Here is the pivot on which a tracker's boom swings, on top of a column. 40 a year. z = 0 is the face under the boom's friction washer (20 x 29 x 1 mm).

Below: a tube, 75 mm outside and 69 mm inside, ends at z = -63. Allow up to 40 mm inside it.

Above, in order: the boom's bush, 20 mm bore, from z = 1 to 16; its upper seat at z = 17; a washer with 18 mm bore; a disc spring with 16.3 mm bore; a thin M16 x 1.5 nut from z = 20.6 to 28.6. The spring presses with 3 kN.

A 6 x 24 mm steel pin limits the swing. It runs in a 5 mm deep groove in the boom's underside, 18 mm from the axis at 180°.

The boom loads the pivot with 45 N m. A 4 mm cable with a 7 mm plug passes through the middle.

The narrowest place decides the material. Above the bush, the thread's run-out groove leaves 13.8 mm outside a 9 mm cable bore, a section modulus of 211 mm³. If all 45 N m reached it, that would be 213 MPa, plus 35 MPa from the spring's 3 kN on 86 mm². Aluminium 6061 would have little left for a tug on the boom, so I turn the head from C45.

The 20 mm spindle ends at z = 16.5, half a millimetre below the boom's seat. The spring therefore clamps the boom and not the spindle. The M16 thread runs on to z = 30, past the nut.

Below the face, a 45 mm neck flares out to the tube's 75 mm. A 68.9 mm spigot, 35 mm long, is bonded inside the tube. The stop pin's hole is 18.5 mm deep, so the pin stands out by 5.5 mm and clears the groove's floor by 0.5 mm.

CAD program (OpenSCAD, mm):

```openscad
// Column head.

$fn = 192;
eps = 0.01;

LEAD_IN = 0.5;
COLUMN_D = 75;
COLUMN_WALL = 3;
COLUMN_TOP = 1603;
COLUMN_SPIGOT = 35;
NECK_D = 45;
LEVEL_Z = 1667;
SPINDLE = 20;
SWIVEL_BUSH = [23, 16];
STOP_R = 18;
STOP_SEAT = 6.03;
STOP_GROOVE = 5;
STOP_PINS = [24, 14];

function unit(v) = v / norm(v);
function xy(c) = [c[0], c[1]];

// The points of an arc about a centre, the short way from a to b.
function arc(centre, r, a, b, steps = 16) =
    let (p = a - centre, q = b - centre,
         start = atan2(p[1], p[0]),
         sweep = (atan2(q[1], q[0]) - start + 540) % 360 - 180)
    [for (i = [0:steps]) let (t = start + sweep * i / steps) centre + r * [cos(t), sin(t)]];

// The points of a closed outline. A corner's third number is its radius, or its chamfer if negative.
function outline(corners) =
    let (n = len(corners))
    [for (k = [0:n - 1])
        let (here = xy(corners[k]),
             size = len(corners[k]) > 2 ? corners[k][2] : 0,
             u = unit(xy(corners[(k + n - 1) % n]) - here),
             v = unit(xy(corners[(k + 1) % n]) - here),
             half = acos(u * v) / 2,
             back = size > 0 ? size / tan(half) : -size)
        each size == 0 ? [here]
           : size < 0 ? [here + u * back, here + v * back]
           : arc(here + unit(u + v) * size / sin(half), size, here + u * back, here + v * back)];

// A blind reamed hole, down from z = 0; its drill runs 1 deeper than the reamer.
module blind_ream(d, depth) {
    translate([0, 0, -depth]) cylinder(d = d, h = depth + eps);
    translate([0, 0, -depth - 1]) cylinder(d = round((d - 0.2) * 10) / 10, h = 1 + eps);
}

TUBE_BORE = (COLUMN_D - 2 * COLUMN_WALL - 0.1) / 2;
CABLE_BORE = 4.5;
SPINDLE_END = SWIVEL_BUSH[1] + 14;
THRUST = [29, 1];

// The run-out of the stud's thread under its shoulder: diameter, lower side and width
RELIEF_D = 16 - 2.2;
RELIEF_Z = SWIVEL_BUSH[1] + 0.5;
RELIEF_WIDTH = 2.65;

// The corners of a swivel's hollow spindle, above its shoulder at z = 0
function spindle() =
    let (r = (SPINDLE - 0.05) / 2, top = SWIVEL_BUSH[1] + 0.5)
    [[r, 0], [r, top, -LEAD_IN], [8, top], [8, SPINDLE_END, -0.9], [CABLE_BORE, SPINDLE_END]];

STOP_OUT = THRUST[1] + STOP_GROOVE - 0.5;  // how far a stop pin stands out of its shoulder

module stop_pin_hole(angle, length) {
    rotate([0, 0, angle]) translate([STOP_R, 0, 0])
        blind_ream(STOP_SEAT, length - STOP_OUT);
}

function column_head_profile() =
    let (r = COLUMN_D / 2, seat = COLUMN_TOP - LEVEL_Z + THRUST[1])
    [[NECK_D / 2, 0], each spindle(), [CABLE_BORE, -30], [12.5, -30],
     [12.5, seat - COLUMN_SPIGOT], [TUBE_BORE, seat - COLUMN_SPIGOT, -1], [TUBE_BORE, seat], [r, seat],
     [r, seat + 6, 3], [r - 9, seat + 9], [r - 11, seat + 20, 2], [NECK_D / 2, seat + 22]];

difference() {
    rotate_extrude() difference() {
        polygon(outline(column_head_profile()));
        translate([RELIEF_D / 2, RELIEF_Z]) square([1.2, RELIEF_WIDTH]);
    }
    stop_pin_hole(180, STOP_PINS[0]);
}
```
